Base for two gear trains and a fan, and lid of a 3 kPa suction duct. Datum: body centre, z from the glass. Points marked * repeat at (−x, −y).
- Duct wall below: slot-shaped, radius 18.6 to 20.4 about (±73.5, 0), top z 29.75, foam between. Screw and peg posts end at z 31. Screws* (41.5, 25), (90, 29), (111.5, −13). Peg holes, 3.1 mm at the mouth and 2.95 mm at the floor, at (−28, 25.5), (17, −25.5).
- Output bearing* 16 x 5 mm at (73.5, 0), top z 32; gear radius 26.6.
- Pin* 3 mm at (93.2, −23.7), foot z 28.4; wheel radius 14.4.
- Motor* (needs cooling air) 27.7 mm, axis y −41, z 47.5, x 38 to 76; worm bearing 7 x 3 mm from x 101.7.
- Gear lids close at z 47.5.
- Fan: housing rim radius 39.2 to 41 about the centre, z 34.25, foam between; dampers, 5.8 mm bore, 4.5 mm high, at (±23.75, ±41.1); impeller eye 29 mm, z 34.6 to 36.
- Board and tank rest* at (108.5, 14.5), z 54.5.
- Sensor tube, 2 mm bore, (43.4, −12), above z 56.1; the board has a 5 mm hole there.

Tooth load 85 N. 50,000 yearly.

Gears need true centre distances and the duct needs an unbroken lid, so one ABS injection moulding does both jobs. It is a 2 mm plate with a gear case standing on it at each end.

The cases end at the worm's axis, z 47.5. Motors, worms and gears are all laid in from above before the lids go on. The output bearing's seat is 0.08 mm undersize, with a 2.9 mm land free of draft, and the pin is pressed in 4.8 mm deep.

In the middle a tube rises to z 36 inside the impeller's eye, with 0.5 mm of clearance, so little air leaks back. Two 4 mm ribs under the plate keep it flat on its foam. Two pegs, unevenly placed, let it fit one way only.

A 3 mm hole in each case lets the duct draw cooling air past the motor: at 3 kPa about 0.3 l/s. A lip under it keeps drops out. A spigot with a 1 mm bore carries the sensor tube.

CAD program (CadQuery, mm):

```python
"""Duct cover."""

import math
import cadquery as cq

DRAFT = 0.6  # degrees, on ribs, bosses and seats
WALL = 1.8
RIB = 1.3
WALL_R, RIB_R = 1, 0.75  # inside corners of the mouldings: between walls, and at the roots of ribs, bosses and thin walls
BOSS_D, PILOT_D, CLEAR_D = 6, 2.3, 3.4  # for 2.9 tapping screws
GASKET_GAP = 1.25
PAD_X = 73.5
DUCT_R, PLATE_Z, PLATE_TOP, INLET_R = 18.6, 31, 33, 12.5
PLATE_SCREWS = [(s * x, s * y) for s in (1, -1) for x, y in ((41.5, 25), (90, 29), (111.5, -13))]
PLATE_PEGS = [(-28, 25.5), (17, -25.5)]  # offset, so that the cover fits one way only
NIPPLE, BARB_D, BARB_BORE, BARB_L = (43.4, -12), 3.2, 1, 5  # spigots over which 2 mm silicone tube is stretched
SPUR_M = 0.8
PINION_TEETH = 12
GEAR_TEETH = 65
WORM_M = 0.6
WORM_PD = 7
WORM_WHEEL_TEETH = 46
WORM_L = 12
WORM_Y, WORM_Z = -41, 47.5
PIN_Y = WORM_Y + (WORM_PD + WORM_M * WORM_WHEEL_TEETH) / 2
PIN_X = math.sqrt((SPUR_M * (PINION_TEETH + GEAR_TEETH) / 2) ** 2 - PIN_Y ** 2)
PIN_D = 3
PIN_Z = 28.4
THRUST_Z = (33.2, 49)
MOTOR_D = 27.7
MOTOR_L = 38
MOTOR_X = 2.5
MOTOR_PLATE_T = 1.2
SHAFT_Z = (11, 20, 32, 32.8, 44, 48)  # end, top of the wheel's flats, collar, gear seat, upper journal, top
LOWER_BEARING = (8, 16, 5, 10.6)
TIP_BEARING = (3, 7, 3, 4.3)
WORM_TIP = (8.5, 13)
MOTOR_FLOAT, MOTOR_AIR = 0.35, 0.45  # the can floats along its axis, so that the tip bearing takes all thrust; air round the can
BLEED_AT, BLEED_D = (12, -7), 3  # the fan draws 0.3 l/s of cooling air along motor and worm, and through this hole into the duct
SEAT_LAND = 2.9  # the part of a moulded bearing seat that has no draft
CASE_R = 27.4
CASE_WALL = 1.6
CASE_DRAFT = 1
WHEEL_ROOM_R = 15
LID_SCREWS = [(30.4, 7), (-21.8, 22.3), (18, -51.3), (-28.5, -22.4)]
TIP_POST, BOARD_Z = (108.5, 14.5), 54.5
FAN_R = 41
IMPELLER_Z = (34.6, 36, 42, 43.5)
LUG_R, LUG_T, DAMPER = 47.5, 2, (5.8, 8, 11)  # damper: bore, waist, flange
LUG_ANGLES = (60, 120, 240, 300)
DAMPER_H = 2 * GASKET_GAP + LUG_T
BOARD_T = 1.6
BOARD_TOP = BOARD_Z + BOARD_T
DRIVES = [cq.Location((0, 0, 0), (0, 0, 1), 180) * cq.Location((PAD_X, 0, 0)), cq.Location((PAD_X, 0, 0))]  # near, far
LUGS = [(LUG_R * math.cos(math.radians(a)), LUG_R * math.sin(math.radians(a))) for a in LUG_ANGLES]


def slope(degrees):
    return math.tan(math.radians(degrees))


def at_drives(spots):
    """Points given about a pad's axis, at the near and the far drive."""
    return [(s * (PAD_X + x), s * y) for s in (-1, 1) for x, y in spots]


def boss(spots, d, root, tip, draft=DRAFT):
    """Round bosses or cored holes along z, d across at the tip and wider at the root."""
    height = abs(tip - root)
    cone = cq.Solid.makeCone(
        d / 2 + height * slope(draft), d / 2, height, cq.Vector(0, 0, 0), cq.Vector(0, 0, math.copysign(1, tip - root))
    )
    return cq.Workplane(origin=(0, 0, root)).pushPoints(spots).eachpoint(lambda loc: cone.moved(loc), True)


def bore(spots, d, z0, z1):
    """Straight holes or pins along z."""
    return cq.Workplane(origin=(0, 0, z0)).pushPoints(spots).circle(d / 2).extrude(z1 - z0)


def pilots(spots, mouth, floor):
    """Cored holes for the tapping screws, narrowing from their mouth."""
    return boss(spots, PILOT_D - 2 * abs(floor - mouth) * slope(DRAFT), mouth, floor)


def drafted(sketch, root, tip, draft=DRAFT):
    """The sketch, lying at z = root, extruded to z = tip and narrowing on its way."""
    return cq.Workplane(origin=(0, 0, root)).placeSketch(sketch).extrude(tip - root, taper=draft)


def footed(part, z, way=1, r=RIB_R):
    """What stands on a floor at height z, with fillets round its feet; with way -1, what hangs from a ceiling there."""
    box = part.val().BoundingBox()
    floor = cq.Workplane(origin=(box.center.x, box.center.y, z - way * 2)).box(box.xlen + 4 * r, box.ylen + 4 * r, 4)
    feet = cq.selectors.BoxSelector(
        (box.xmin - r, box.ymin - r, z - 0.1), (box.xmax + r, box.ymax + r, z + 0.1), boundingbox=True
    )
    return part.union(floor).edges(feet).fillet(r).cut(floor)


def rib(sketch, root, tip, draft=DRAFT):
    """A drafted rib or wall with fillets at its root."""
    return footed(drafted(sketch, root, tip, draft), root, math.copysign(1, tip - root))


def post(spots, d, root, tip):
    """Round bosses with a fillet at the root."""
    one = footed(boss([(0, 0)], d, root, tip), root, math.copysign(1, tip - root)).val()
    return cq.Workplane().pushPoints(spots).eachpoint(lambda loc: one.moved(loc), True)


def pocket(sketch, mouth, floor, draft=DRAFT):
    """A drafted pocket with fillets round its floor, and in its corners where these are square."""
    room = drafted(sketch, mouth, floor, draft)
    square = room.edges("%CIRCLE").size() == 0
    reach = abs(mouth - floor) - 0.01 if square else 0.01
    return room.edges().filter(lambda e: abs(e.Center().z - floor) < reach).fillet(RIB_R)


def pads(boxes, r=0):
    """A sketch of rectangles (x0, x1, y0, y1)."""
    s = cq.Sketch()
    for x0, x1, y0, y1 in boxes:
        s = s.push([((x0 + x1) / 2, (y0 + y1) / 2)]).rect(x1 - x0, y1 - y0).reset()
    return s.vertices().fillet(r).reset() if r else s


def disc(spot, r):
    return cq.Sketch().push([spot]).circle(r).reset()


def lead_in(spots, d, mouth, depth):
    """30 degree chamfers at the mouths of holes; depth is negative where the holes go down."""
    return boss(spots, d, mouth, mouth + depth, 30)


MOTOR_ROOM, WORM_ROOM_END = MOTOR_D / 2 + MOTOR_AIR + 0.05, PIN_X + WORM_L / 2 + 1
TIP_X, TIP_END = PIN_X + WORM_TIP[0], PIN_X + WORM_TIP[1] + 0.6
TIP_SEAT = [(TIP_BEARING[1] / 2 - 0.6, WORM_ROOM_END - 1, TIP_END), (TIP_BEARING[1] / 2, TIP_X - 0.05, TIP_X + TIP_BEARING[2] + 0.05)]
TIP_CORE_TOP = WORM_Z - TIP_BEARING[1] / 2 - WALL


def drive_plan(grow=0.0):
    """The rooms of output gear, worm wheel, motor and worm."""
    side = MOTOR_ROOM + grow
    return [disc((0, 0), CASE_R + grow), disc((PIN_X, PIN_Y), WHEEL_ROOM_R + grow),
            pads([(MOTOR_X - MOTOR_L - MOTOR_FLOAT - grow, MOTOR_X + 4.3 + grow, WORM_Y - side, WORM_Y + side + 0.8)], 0.6 + grow if grow else 0),
            pads([(MOTOR_X, WORM_ROOM_END + grow, WORM_Y - 6 - grow, PIN_Y)], 1.5 + grow)]


def case_outline(grow, ear_r):
    """The gear case's outside: its rooms, the tip bearing's pedestal and the screws' ears, with rounded notches between them."""
    side = TIP_BEARING[1] / 2 + 0.15 + grow
    plan = cq.Workplane().pushPoints(LID_SCREWS).circle(ear_r).extrude(-1)
    for room in drive_plan(grow) + [pads([(PIN_X, TIP_END + grow, WORM_Y - side, WORM_Y + side)], grow)]:
        plan = plan.union(cq.Workplane().placeSketch(room).extrude(-1))
    return plan.faces(">Z").val().outerWire().offset2D(WALL_R)[0].offset2D(-WALL_R)[0]


def tip_cores():
    """The hollows in the pedestals of both tip bearings."""
    (x0, y0), (x1, y1) = (PAD_X + TIP_X + 0.2, WORM_Y - 3.3), (PAD_X + TIP_END - 0.2, WORM_Y + 3.3)
    return pads([(x0, x1, y0, y1), (-x1, -x0, -y1, -y0)])


def along_worm(r, x0, x1):
    """A cylinder about the worm's axis."""
    return cq.Workplane(cq.Plane((x0, WORM_Y, WORM_Z), (0, 0, 1), (1, 0, 0))).circle(r).extrude(x1 - x0)


def make_case(foot):
    """The gear case of one drive, about its pad's axis."""
    rear, front = MOTOR_X - MOTOR_L, MOTOR_X + MOTOR_PLATE_T + MOTOR_FLOAT
    case = rib(cq.Sketch().face(foot), PLATE_TOP, WORM_Z, CASE_DRAFT)
    case = case.union(drafted(cq.Sketch().face(foot.offset2D(RIB_R + 0.2)[0]), PLATE_Z, PLATE_TOP, 0))
    for outline in drive_plan()[:2]:
        case = case.cut(pocket(outline, WORM_Z, PLATE_TOP, CASE_DRAFT))
    for outline in drive_plan()[2:] + [pads([(-10.8, 0, -CASE_R, 3 - CASE_R)])]:  # the last blunts the wall between gear and motor
        case = case.cut(pocket(outline, WORM_Z, PLATE_TOP))
    for r, x0, x1 in TIP_SEAT:  # their ends have draft
        ends = drafted(pads([(x0, x1, WORM_Y - 20, WORM_Y + 20)]), WORM_Z + 1, PLATE_TOP)
        case = case.cut(along_worm(r, x0 - 1, x1 + 1).intersect(ends))
    side = MOTOR_D / 2 + 1
    saddles = pads([(x - 0.8, x + 0.8, WORM_Y - side, WORM_Y + side - 2.5) for x in (rear + 8, MOTOR_X - 6)])
    return (
        case.union(rib(saddles, PLATE_TOP, WORM_Z - 4))
        .cut(along_worm(MOTOR_D / 2 + 0.03, rear, MOTOR_X))
        .union(drafted(pads([(front, front + 1.5, WORM_Y - side, WORM_Y + 11)]), PLATE_TOP, PLATE_TOP + 3))  # keeps the motor in its place
        .cut(drafted(pads([(rear - 4, rear + 1, WORM_Y - 11, WORM_Y + 11)]), WORM_Z + 1, WORM_Z - 5.5, 3))  # for the terminals
        .cut(pilots(LID_SCREWS, WORM_Z, PLATE_TOP))
    )


def make_outline(foot, posts, z0, z1):
    """The plate's outline as a block between two heights."""
    width = 2 * (DUCT_R + 5)
    block = (
        cq.Workplane(origin=(0, 0, z0)).slot2D(2 * PAD_X + width, width).extrude(z1 - z0)
        .union(bore([(0, 0)], 2 * (FAN_R + 2), z0, z1))
        .union(bore(LUGS, 12, z0, z1))
    )
    rim = drafted(cq.Sketch().face(foot.offset2D(0.3)[0]), z0, z1, 0)
    for place in DRIVES:
        block = block.union(cq.Workplane(obj=rim.val().moved(place)))
    for x, y in PLATE_SCREWS + posts:
        inner = (math.copysign(min(abs(x) - 4, 92), x), y * 0.7)
        dx, dy = x - inner[0], y - inner[1]
        block = block.union(
            cq.Workplane(origin=((x + inner[0]) / 2, (y + inner[1]) / 2, z0))
            .slot2D(math.hypot(dx, dy) + 8, 8, math.degrees(math.atan2(dy, dx)))
            .extrude(z1 - z0)
        )
    return block


def make_duct_cover():
    axes, pins = at_drives([(0, 0)]), at_drives([(PIN_X, PIN_Y)])
    posts = [TIP_POST, (-TIP_POST[0], -TIP_POST[1])]
    _, seat_d, seat_w, _ = LOWER_BEARING
    seat_z = SHAFT_Z[2] - seat_w
    foot = case_outline(CASE_WALL + 0.25, BOSS_D / 2 + 0.1)
    outline = make_outline(foot, posts, PLATE_Z - 10, PLATE_Z - 10 + BOARD_Z)
    case = make_case(foot)

    stiffeners = pads([(-55, 55, y - RIB / 2, y + RIB / 2) for y in (-INLET_R - 2.5, INLET_R + 2.5)])
    p = (
        outline.intersect(cq.Workplane(origin=(0, 0, (PLATE_Z + PLATE_TOP) / 2)).box(300, 200, PLATE_TOP - PLATE_Z))
        .union(post(posts, BOSS_D, PLATE_TOP, BOARD_Z))
        .union(post([(0, 0)], 2 * INLET_R + 3, PLATE_TOP, IMPELLER_Z[1]))  # the inlet reaches into the impeller's eye
        .union(rib(stiffeners, PLATE_Z, PLATE_Z - 4))  # keep the plate flat on its gasket
        .union(post(axes, seat_d + 4, PLATE_Z, seat_z - 1.8))
        .union(post(LUGS, DAMPER[0], PLATE_Z, PLATE_Z - 3))
    )
    for place in DRIVES:
        p = p.union(cq.Workplane(obj=case.val().moved(place)))
    p = p.intersect(outline)  # the fillets run out at the plate's edge

    p = (
        p.cut(pocket(tip_cores(), PLATE_Z, TIP_CORE_TOP))
        .union(boss(at_drives([BLEED_AT]), BLEED_D + 2.4, PLATE_Z, PLATE_Z - 1.5))  # a lip that keeps drops out of the hole
        .cut(boss(at_drives([BLEED_AT]), BLEED_D, PLATE_Z - 1.5, PLATE_TOP))
        .cut(bore(axes, seat_d - 0.08, seat_z, seat_z + SEAT_LAND))
        .cut(boss(axes, seat_d - 0.08, PLATE_TOP, seat_z + SEAT_LAND, 1.5))
        .cut(lead_in(axes, seat_d, PLATE_TOP, -0.6))
        .cut(bore(axes, seat_d - 2.6, seat_z - 2, seat_z))
        .union(boss(pins, 6.4, PLATE_Z, PIN_Z - 1.5))
        .union(boss(pins, 6.4, PLATE_TOP, THRUST_Z[0]))
        .cut(bore(pins, PIN_D - 0.03, PIN_Z, THRUST_Z[0]))
        .cut(lead_in(pins, PIN_D - 0.03, THRUST_Z[0], -0.5))
        .cut(boss(posts, 3.2, PLATE_Z, BOARD_Z - 10))
        .cut(pilots(posts, BOARD_Z, BOARD_Z - 10))
        .union(boss(LUGS, DAMPER[0] - 0.1, PLATE_TOP, PLATE_TOP + DAMPER_H))
        .cut(pilots(LUGS, PLATE_TOP + DAMPER_H, PLATE_Z - 3))
        .cut(bore(PLATE_SCREWS, CLEAR_D, PLATE_Z, PLATE_TOP))
        .union(boss(PLATE_PEGS, 2.9, PLATE_Z, PLATE_Z - 3))
        .cut(boss([(0, 0)], 2 * INLET_R, PLATE_Z, IMPELLER_Z[1], 6))
    )

    web = (
        drafted(pads([(0, 4.2, -1.5, 1.5)]), PLATE_TOP, WORM_Z - 1)
        .rotate((0, 0, 0), (0, 0, 1), math.degrees(math.atan2(-NIPPLE[1], PAD_X - NIPPLE[0])))
        .translate((NIPPLE[0], NIPPLE[1], 0))
    )
    return (
        p.union(boss([NIPPLE], 4.4, PLATE_TOP, BOARD_TOP))  # the vacuum sensor's spigot stands up through the main board
        .union(web)
        .union(boss([NIPPLE], BARB_D, BOARD_TOP, BOARD_TOP + BARB_L))
        .cut(boss([NIPPLE], 2.2, PLATE_Z, BOARD_Z))
        .cut(boss([NIPPLE], BARB_BORE, BOARD_Z, BOARD_TOP + BARB_L))
    )


result = make_duct_cover()
```
